Fingers set an air throttle with this piece, so it needs a good grip and must pass 0.5 N m to the needle. Positions are outward from the block's end face, with the throttle shut.

The needle ends in a knurled stem, 4.02 mm across, from 9 to 13.5. At 9 it has a shoulder, 4.9 across at its face. Round the needle stands a fixed hexagon, 8 mm across flats, that reaches out to 8; its round base lies at -0.5, inside a 12 mm mouth that flares to 12.7 at the end face.

The knob travels 6 outward with the needle, and wear may let it go 0.8 inward, where it must touch nothing. Stay within 20 mm diameter and, when shut, within 19 of the end face. It sees workshop air, some oil, and -20 to 70 °C. We'll make 6,000 a year.

To keep it short, the knob reaches back over the hexagon. A 10 mm cup, 8.5 deep, clears the hexagon's 9.24 mm corners, and its floor seats on the needle's shoulder with 1 mm left before the hexagon's end.

The skirt starts 0.5 mm off the block. It tapers from 13 to 12 mm over its last 2 mm, so it can enter the flared mouth if the seat wears.

The remaining 4.5 mm of hub has a 4 mm reamed hole, pressed on the knurled stem. At 0.5 N m the joint sees 250 N round the stem, or 250 / (π x 4 x 4.2) = 4.7 MPa over the length between chamfers. The hole is chamfered at both ends.

Two bands of straight knurl, 14 mm across with 55 teeth, give the grip. Their roots stay above the 13 mm plain diameter, so the tool marks only the bands. I turn it from 6061-T6 bar and anodise it against wear and oil.

The part in build123d (millimetres):

```python
"""Knob. z = 0 is the skirt's edge, 0.5 outward from the block's end face; +z points outward."""

from math import pi
from build123d import *

EDGE = 0.2  # broken edges
KNOB_D = 13
KNOB_L = 13
KNOB_CHAMFER = 0.5
SKIRT_TAPER = 2
KNURL_D, KNURL_PITCH, KNURL_DEPTH = 14, 0.8, 0.3  # DIN 82 RAA 0.8
KNURL_TEETH = round(pi * KNURL_D / KNURL_PITCH)
BANDS, BAND_W, BAND_RISE = (4.5, 8.5), 3.2, (KNURL_D - KNOB_D) / 2
STEM_D = 4
CUP_D, CUP_DEPTH, CUP_EDGE = 10, 8.5, 0.1
UP = (Align.CENTER, Align.CENTER, Align.MIN)
UNDERSIDE = Plane.XY.rotated((180, 0, 0))


def rim(builder, z):
    """The largest circular edge at height z."""
    return builder.edges().filter_by(GeomType.CIRCLE).filter_by_position(Axis.Z, z - 0.01, z + 0.01).sort_by(SortBy.RADIUS)[-1]


with BuildPart() as knob:
    Cylinder(KNOB_D / 2, KNOB_L, align=UP)
    chamfer(rim(knob, KNOB_L), KNOB_CHAMFER)
    chamfer(rim(knob, 0), KNOB_CHAMFER, SKIRT_TAPER, reference=knob.faces().sort_by(Axis.Z)[0])
    # Two bands of straight knurl
    with BuildSketch(Plane.ZX), Locations(*[(z, KNOB_D / 2) for z in BANDS]):
        Trapezoid(BAND_W, BAND_RISE, 45, align=Align.MIN)
    revolve(axis=Axis.Z)
    with BuildSketch(), PolarLocations(KNURL_D / 2, KNURL_TEETH):
        RegularPolygon(KNURL_DEPTH, 4)
    extrude(amount=KNOB_L, mode=Mode.SUBTRACT)
    # The cup covers the fixed hexagon; its floor seats on the needle's shoulder
    Cylinder(CUP_D / 2, CUP_DEPTH, align=UP, mode=Mode.SUBTRACT)
    for face, edge in ((Plane.XY.offset(KNOB_L), EDGE), (UNDERSIDE.offset(-CUP_DEPTH), CUP_EDGE)):
        with Locations(face):
            CounterSinkHole(STEM_D / 2, STEM_D / 2 + edge, counter_sink_angle=90)

result = knob.part
```
